On a robot arm that lifts 420 kg, this link turns about the shoulder and pulls the rod that raises the forearm, amid dust and splash; 150 are needed a year. Measured from the shoulder axis (x rearward, y across, z up), it meets a reducer output at y 235 (326 mm register, twelve M16 and three 20 mm dowels on 276 mm, and a grease port at x −115, z 76 that needs a drain), a 140 mm bore roller bearing at y 36 to 66, a 68 mm wide rod eye at x 465, z −112 (stub axles with 90 mm pilots, caps seated at y ±58), a gas spring's 36 mm eye on a 25 mm pin at x −102, y 27, z −162, and counterweights at y ±72 on M20 rods at x 852, z −50 and x 896, z −36, placed by 16 mm dowels at x 796, z 40 and x 868, z 54. The drive peaks at 22.5 kN m, the rod at 190 kN and the spring at 30 kN.

One piece has to join five interfaces around a hollow hub, so I sand-cast it in ductile iron with cores and mill the seats. The hub widens like a cone from the bearing to the reducer, with walls a little under 30 mm. Its output flange is 35 mm thick for the M16 threads. At 125 kN each and friction of 0.12, twelve screws on a 138 mm radius hold 24.8 kN m, above the drive's peak.

The rod's fork is 76 mm wide inside, 4 mm clear of the eye on each side. Each prong carries 95 kN on a bore 90 mm wide and 20 mm long, which is 53 MPa. The hub lies wholly to one side of the rod, so a keel passes under the rod and ties the far-off prong to it. The spring's fork stays as cast, with 4 mm beside the eye for shims. The tail runs on behind the rod to carry the counterweights.

The model, in FreeCAD:

```python
"""Crank."""

import math
import FreeCAD as App
import Part
from FreeCAD import Vector

ROD_PIN = (465, -112)  # the rod's eye, from the shoulder axis: x and z
STOCK, DRAFT, LEAD_IN, REAMED = 4, 1, 0.8, 0.2
CUTTER_R = 10  # corners of milled flats
BROKEN = 6  # corners of turned profiles up to this size are chamfered, larger ones rounded
PILOT_D = 6.8  # tapping size of M8; these holes hold the castings on the machine
CONE_TIGHT = 0.025  # press fit
SPOT = 2
ZERO_HOLE = (8, 10)
METRIC = {5: (0.8, 4.2), 8: (1.25, 6.8), 10: (1.5, 8.5), 16: (2, 14)}  # pitch and core
CLEAR_M20 = 22


def evenly(count, start=0):
    return [start + 360 * k / count for k in range(count)]


# the shoulder's reducer
CARRIER_D, OUTPUT, PORT = 326, 110, 146.5
CARRIER_M, CARRIER_CIRCLE = 16, 276
CARRIER_ANGLES = [turn + a for turn in evenly(3) for a in (39, 53, 67, 81)]
DOWEL, DOWEL_SPARE = (20, 50), 2  # three between link and carrier clock them and back up the screws' friction; each hole is so much deeper
DOWEL_PLAY = 0.5  # their room in the link, which the register centres
DRAIN_M, DRAIN_PITCH = 12, 1.5  # flush plug at the end of the drilling from the reducer's grease port
SHOULDER_MID, SHOULDER_SEAT = 15, 330
PIVOT_PILOT_D, PIVOT_SEAT, PIVOT_CAP_D = 90, 58, 146
PIVOT_BOLTS = (10, 120, evenly(10, 18))  # m, circle, angles
PRONG_IN, PRONG_OUT = 38, 72
SUPPORT_BEARING = (140, 190, 30)
SUPPORT_Y = 36
SPRING_EYE_W = 36
FORK_ROOM = 4
SPRING_Y, SPRING_GAP, LUG_T = 27, SPRING_EYE_W + 2 * FORK_ROOM, 26
SPRING_PIN = (-102, -162)
SPRING_PIN_D = 25
CLEVIS_R = 55
CLEVIS_SINK = 8
CLEVIS_PIN = (76, 5, 96)
PIN_BOLTS = (5, 38, evenly(2))  # through the pins' heads
FOOT_RING_R = 115
HUB = [(0, 70), (128, 70, 6), (133, 120, 120), (192, 215, 30), (192, 246, 3), (0, 246)]
HUB_ROOM = [(0, 0), (46, 0), (46, 100, 6), (102, 100, 8), (110, 134), (152, 200, 6), (92, 200, 5), (92, 239), (159, 239), (159, 290), (0, 290)]  # with chamfers
TAIL_FORK, TAIL_END = (ROD_PIN[0], ROD_PIN[1] - 8, 94), (950, -10, 72)
TAIL_RELIEF = [(470, -224), (640, -130, 200), (925, -60, 24), (965, -104), (965, -300), (470, -300)]  # its underside is hollowed to clear the cables and the turntable's ring below
CRANK_WEB = [(0, 0, 128), TAIL_FORK]
CRANK_WEB_PLAN = [(100, 71), (312, 71), (326, PRONG_IN + 2), (600, PRONG_IN + 2), (600, 66), (530, 87), (383, 87), (368, 126), (356, 138), (100, 138)]  # radius and y
WEB_POCKET, WEB_FLOOR_Y = [(196, 30, 30), (342, -16, 20), (316, -162, 20), (146, -124, 40)], 92  # the web is a channel
CRANK_TAIL = [(110, -85, 55), TAIL_FORK, TAIL_END, (800, 15, 78), (440, 285, -300)]
KEEL_PLAN = [(140, 90), (140, 74), (312, -80), (1100, -80), (1100, 90)]  # a keel under the rod carries both prongs on to the hub: radius and y
KEEL_RELIEF, KEEL_RELIEF_Y = [(130, -78), (300, -119, 60), (400, -36), (400, 130), (130, 130)], -20  # room for the heel of the lower arm, the link beside this one on the same axis
TAIL_EYE_D = 70
CRANK_GAP = [(436, -186, 60), (498, -186, 60), (600, -124), (928, 5), (928, -100), (1040, -100), (1040, 130), (100, 130), (100, -70, 20), (312, -122, 100)]  # the rod lies in it when the elbow is folded
CLEVIS = [(*SPRING_PIN, CLEVIS_R), (-46, -102, 24), (-94, -116, 26)]  # the lugs taper toward the axis
CLEVIS_ROOT, CLEVIS_ROOT_Y = [(-46, -108, 58), (0, -50, 40), (-76, -66, 40)], 205  # and the far one flows into the hub
CLEVIS_HOLLOW = (54, (-90, 108, -150), (-46, 170, -80))  # which is cored from inside: diameter, from, to
CLEVIS_GAP = [(-90, -90), (90, -90), (90, 12), (30, 22), (12, 37), (-16, 37), (-34, 34), (-90, 58)]  # about the pin: the bridge fills what the eye and its neck leave
HUB_DRAIN = (42, 90, 15)  # a boss on the hub: diameter, length from the reducer's port, lean
HUB_BOSS = (-138, -112, 180, 38)  # x, z, face, diameter
HUB_CAP_D = 25
WEIGHT_BOLTS, WEIGHT_DOWELS = [(852, -50), (896, -36)], [(796, 40), (868, 54)]
WEIGHT_PIN_HOLE = (16, 24)
CRANK_PILOTS = [(225, -60), (290, -68), (650, -84), (660, -20)]
WAYS = {"-X": Vector(-1, 0, 0), "+Y": Vector(0, 1, 0), "-Y": Vector(0, -1, 0)}
SIDES = (("-Y", -1), ("+Y", 1))


def facing(way, x=0, y=0, z=0):
    """A place whose z axis points that way."""
    x_dir = Vector(0, 1, 0) if way[1] == "X" else Vector(1, 0, 0)
    return App.Placement(Vector(x, y, z), App.Rotation(x_dir, WAYS[way].cross(x_dir), WAYS[way], "ZXY"))


def pos(x, y, z):
    return App.Placement(Vector(x, y, z), App.Rotation())


def up(z):
    return pos(0, 0, z)


def rot(axis, angle):
    return App.Placement(Vector(), App.Rotation(axis, angle))


def put(at, shape):
    return shape.transformed(at.toMatrix())


def circle_of(at, circle, angles):
    return [at * rot(Vector(0, 0, 1), a) * pos(circle / 2, 0, 0) for a in angles]


FLIP = rot(Vector(1, 0, 0), 180)
AXIS3 = facing("-Y", y=SHOULDER_MID + SHOULDER_SEAT)


def carrier_places(angles):
    """On the reducer's output face; z points out of the link."""
    return [p * FLIP for p in circle_of(AXIS3 * up(OUTPUT), CARRIER_CIRCLE, angles)]


def swung(v, angle):
    return App.Rotation(Vector(0, 0, 1), angle).multVec(v)


def belt(circles, inset=0):
    """The face inside a belt that runs anticlockwise round circles (x, y, r); with r under 0 it passes inside of that one."""
    circles = [(Vector(x, y, 0), r - inset) for x, y, r in circles]
    following = circles[1:] + circles[:1]
    runs = []
    for (a, ra), (b, rb) in zip(circles, following):
        out = swung((b - a).normalize(), -math.degrees(math.acos((ra - rb) / (b - a).Length)))
        runs.append((a + out * ra, b + out * rb))
    edges = []
    for (start, end), (after, _), (centre, _) in zip(runs, runs[1:] + runs[:1], following):
        edges.append(Part.LineSegment(start, end).toShape())
        tangent, chord = end - start, after - end
        if chord.Length > 1e-6:
            half = math.degrees(math.atan2(tangent.cross(chord).z, tangent.dot(chord)))
            edges.append(Part.Arc(end, centre + swung(end - centre, half), after).toShape())
    return Part.Face(Part.Wire(edges))


def polygon(corners):
    """The face inside corners (x, y) or (x, y, radius)."""
    points = [Vector(c[0], c[1], 0) for c in corners]
    if sum(a.cross(b).z for a, b in zip(points, points[1:] + points[:1])) < 0:
        return polygon(corners[::-1])
    circles = []
    for k, corner in enumerate(corners):
        a = (points[k] - points[k - 1]).normalize()
        b = (points[(k + 1) % len(points)] - points[k]).normalize()
        r = math.copysign(corner[2], a.cross(b).z) if len(corner) > 2 else 0
        centre = points[k] + swung(a + b, 90) * (r / (1 + a.dot(b)))
        circles.append((centre.x, centre.y, r))
    return belt(circles)


def chamfered(corners, most=math.inf):
    """Corners (x, y); one with a third number, up to most, is cut off so far back along both its sides."""
    points, out = [Vector(c[0], c[1], 0) for c in corners], []
    for k, (corner, p) in enumerate(zip(corners, points)):
        if len(corner) > 2 and corner[2] <= most:
            for q in (points[k - 1], points[(k + 1) % len(points)]):
                e = p + (q - p).normalize() * corner[2]
                out.append((e.x, e.y))
        else:
            out.append(corner)
    return out


def oblong(length, width, r):
    return polygon([(i * length / 2, j * width / 2, r) for i, j in ((-1, -1), (1, -1), (1, 1), (-1, 1))])


def disc(x, y, r):
    return Part.Face(Part.Wire(Part.Circle(Vector(x, y, 0), Vector(0, 0, 1), r).toShape()))


def rim(body, end):
    """The edges of the lowest (min) or highest (max) face along Y."""
    return end(body.Faces, key=lambda f: f.CenterOfMass.y).Edges


def prism(face, low, high, edge=0):
    """A face drawn in (x, z), extruded along Y; its low rim can be broken."""
    body = put(facing("-Y", y=low), face).extrude(Vector(0, high - low, 0))
    return body.makeChamfer(edge, rim(body, min)) if edge else body


def loft(*sections):
    """A ruled solid between belts (y, circles, inset)."""
    return Part.makeLoft([put(facing("-Y", y=y), belt(circles, inset)).OuterWire for y, circles, inset in sections], True, True)


def drafted(circles, depth, edge):
    """A belt extruded both ways along Y; it tapers away from the parting at y = 0, and its two rims are broken."""
    inset = depth * math.tan(math.radians(DRAFT))
    low, high = [loft((0, circles, 0), (side * depth, circles, inset)) for side in (-1, 1)]
    body = low.fuse(high)
    return body.makeChamfer(edge, rim(body, min) + rim(body, max))


def turned(profile, axis="Z"):
    """A profile of corners (r, along) revolved about Y or Z."""
    body = polygon(chamfered(profile, BROKEN)).revolve(Vector(0, 0, 0), Vector(0, 1, 0), 360)
    return put(rot(Vector(1, 0, 0), 90) if axis == "Z" else rot(Vector(0, 1, 0), -90), body)


def rod(d, low, high):
    return Part.makeCylinder(d / 2, high - low, Vector(0, 0, low))


def seat(at, d, rise, keep=0, mouth=0):
    """Round, its floor at z = 0; keep: a spigot; mouth: height of the lead-in."""
    r = d / 2
    wall = [(r, mouth - LEAD_IN), (r + LEAD_IN, mouth)] if mouth else []
    return put(at, turned([(keep / 2, 0), (r, 0), *wall, (r + LEAD_IN if mouth else r, rise), (keep / 2, rise)]))


def flat(at, length, width, rise):
    return put(at, oblong(length, width, CUTTER_R).extrude(Vector(0, 0, rise)))


def hole(at, d, depth, tap=0, thread=0, reamed=False, sink=0):
    """Its mouth at z = 0; sink: a countersink's diameter."""
    r = d / 2
    drill = r - REAMED if reamed else r
    point = [(0, -depth - drill / math.tan(math.radians(59)))]
    if reamed:
        point.append((drill, -depth))
    if tap:
        mouth = [(r, -thread), (tap / 2, -thread), (tap / 2, 0)]
    elif reamed:
        mouth = [(r, -LEAD_IN), (r + LEAD_IN, 0)]
    elif sink:
        mouth = [(r, r - sink / 2), (sink / 2, 0)]
    else:
        mouth = [(r, 0)]
    return put(at, turned([*point, (r, -depth), *mouth, (0, 0)]))


def tapped(places, m, thread):
    pitch, core = METRIC[m]
    return [hole(p, core, math.ceil(thread + 3 * pitch), m, thread) for p in places]


def drilled(places, d, depth, **how):
    return [hole(p, d, depth, **how) for p in places]


def dowel_holes():
    """In the link; the carrier keeps the dowels, so they are drilled clear and have a lead-in."""
    d, length = DOWEL
    wide = d + DOWEL_PLAY
    return drilled(carrier_places(evenly(3)), wide, length / 2 + DOWEL_SPARE, sink=wide + 2 * LEAD_IN)


def output_seats(rim_d, depth):
    """A link's recess for the reducer's output, and the rim round it."""
    at = AXIS3 * up(OUTPUT) * FLIP
    return [seat(at * up(depth), rim_d, STOCK + 1), seat(at, CARRIER_D, depth + STOCK + 1, mouth=depth)]


# The two faces for the rod pivot's stub axles
STUB_PLACES = [facing(way, ROD_PIN[0], side * PIVOT_SEAT, ROD_PIN[1]) for way, side in SIDES]


def stub_seats(rise, through):
    return [s for at in STUB_PLACES for s in (seat(at, PIVOT_CAP_D + 4, rise), seat(at * up(-through), PIVOT_PILOT_D, through + 1, mouth=through))]


def stub_holes(thread):
    m, circle, angles = PIVOT_BOLTS
    return [h for at in STUB_PLACES for h in tapped(circle_of(at, circle, angles), m, thread)]


def pin_seat_holes(face, pin):
    m, circle, angles = PIN_BOLTS
    return [*drilled([face], SPRING_PIN_D, pin[2] + 3, reamed=True), *tapped(circle_of(face, circle, angles), m, 12)]


LUG_Y = [(SPRING_Y - SPRING_GAP / 2 - LUG_T, SPRING_Y - SPRING_GAP / 2), (SPRING_Y + SPRING_GAP / 2, SPRING_Y + SPRING_GAP / 2 + LUG_T)]
CLEVIS_FACE = facing("-Y", SPRING_PIN[0], LUG_Y[0][0] + CLEVIS_SINK, SPRING_PIN[1])
HUB_CAP_AT = facing("-Y", HUB_BOSS[0], HUB_BOSS[2] + SPOT, HUB_BOSS[1])
DRAIN_3 = AXIS3 * rot(Vector(0, 0, 1), PORT) * pos(CARRIER_CIRCLE / 2, 0, OUTPUT) * rot(Vector(0, 1, 0), HUB_DRAIN[2]) * up(HUB_DRAIN[1])


def clevis():
    """Both lugs and their bridge in one block, which flows into the hub."""
    lug = prism(belt(CLEVIS), LUG_Y[0][0], LUG_Y[1][1], edge=5)
    lug = lug.cut(prism(disc(0, 0, FOOT_RING_R + 5), LUG_Y[0][0] - 1, HUB[0][1] + 2))
    return lug.fuse(loft((LUG_Y[1][1], CLEVIS, 0), (CLEVIS_ROOT_Y, CLEVIS_ROOT, 0))).removeSplitter()


def crank_body():
    crank = turned(HUB, "Y")
    crank = crank.fuse(prism(disc(0, 0, SUPPORT_BEARING[0] / 2 + STOCK), SUPPORT_Y - STOCK, HUB[0][1] + 1))
    crank = crank.fuse(prism(belt(CRANK_WEB, 3), 0, 150).common(turned(CRANK_WEB_PLAN, "Y")))
    crank = crank.cut(prism(polygon(WEB_POCKET), WEB_FLOOR_Y, 150, edge=6))
    crank = crank.fuse(drafted(CRANK_TAIL, PRONG_OUT + STOCK, 6).common(turned(KEEL_PLAN, "Y")))
    crank = crank.cut(prism(polygon(TAIL_RELIEF), -100, 100))
    crank = crank.fuse(clevis())
    crank = crank.fuse(prism(disc(*HUB_BOSS[:2], HUB_BOSS[3] / 2), HUB_BOSS[2], 225, edge=4))
    crank = crank.fuse(put(DRAIN_3, turned([(0, -60), (HUB_DRAIN[0] / 2, -60), (HUB_DRAIN[0] / 2, 0, 4), (0, 0)])))
    return crank.removeSplitter()


def crank_cores():
    tail = [prism(polygon(CRANK_GAP), -PRONG_IN, PRONG_IN),
            prism(polygon(KEEL_RELIEF), -PRONG_OUT - 20, KEEL_RELIEF_Y),
            prism(disc(*ROD_PIN, PIVOT_PILOT_D / 2 - STOCK), -110, 110),
            prism(disc(*TAIL_END[:2], TAIL_EYE_D / 2), -110, 110)]
    swing = put(pos(SPRING_PIN[0], 0, SPRING_PIN[1]), prism(polygon([(*c, 12) for c in CLEVIS_GAP]), LUG_Y[0][1], LUG_Y[1][0]))
    d, start, end = CLEVIS_HOLLOW
    way = Vector(*end) - Vector(*start)
    hollow = put(App.Placement(Vector(*start), App.Rotation(Vector(0, 0, 1), way)),
                 turned([(0, -10), (d / 2 - 12, -10), (d / 2, 4), (d / 2, way.Length), (0, way.Length)]))
    room = turned(chamfered(HUB_ROOM), "Y").fuse(hollow).cut(put(DRAIN_3, rod(30, 12 - HUB_DRAIN[1], 0)))
    return [room, *tail, swing, put(HUB_CAP_AT, rod(HUB_CAP_D + 1, 0, 24))]


CRANK_SEATS = [*output_seats(392, 7), *stub_seats(32, PIVOT_SEAT - PRONG_IN + 1),
               seat(facing("-Y", y=SUPPORT_Y), SUPPORT_BEARING[0] + 16, STOCK + 1),  # journal end
               seat(facing("-Y", y=SUPPORT_Y + SUPPORT_BEARING[2]), SUPPORT_BEARING[0] + 44, SUPPORT_BEARING[2] + 1, keep=SUPPORT_BEARING[0] + CONE_TIGHT),  # journal
               seat(CLEVIS_FACE, CLEVIS_PIN[0] + 4, CLEVIS_SINK + 1),  # clevis face
               *(flat(facing(way, 880, side * PRONG_OUT, 5), 320, 220, STOCK + 1) for way, side in SIDES)]  # weight faces
CRANK_HOLES = [*tapped(carrier_places(CARRIER_ANGLES), CARRIER_M, 44), *dowel_holes(), *stub_holes(23),
               *pin_seat_holes(CLEVIS_FACE, CLEVIS_PIN), *drilled([facing("-X", -HUB[3][0], 230)], *ZERO_HOLE, reamed=True),
               *drilled([facing("+Y", x, PRONG_OUT, z) for x, z in WEIGHT_BOLTS], CLEAR_M20, 2 * PRONG_OUT + 2),
               *drilled([facing(way, x, side * PRONG_OUT, z) for way, side in SIDES for x, z in WEIGHT_DOWELS], *WEIGHT_PIN_HOLE, reamed=True),
               hole(DRAIN_3, DRAIN_M - DRAIN_PITCH, HUB_DRAIN[1] + 4, DRAIN_M, 15), *tapped([HUB_CAP_AT], 8, 16),
               *drilled([facing("+Y", x, WEB_FLOOR_Y, z) for x, z in CRANK_PILOTS[:2]], PILOT_D, WEB_FLOOR_Y - PRONG_IN + 2),
               *drilled([facing(way, x, side * (PRONG_OUT + STOCK), z) for way, side in SIDES for x, z in CRANK_PILOTS[2:]], PILOT_D, 42)]

crank = crank_body()
for core in crank_cores():
    crank = crank.cut(core)
crank = crank.cut(CRANK_SEATS)
crank = crank.cut(CRANK_HOLES)

result = crank.removeSplitter()
Part.show(result)
```
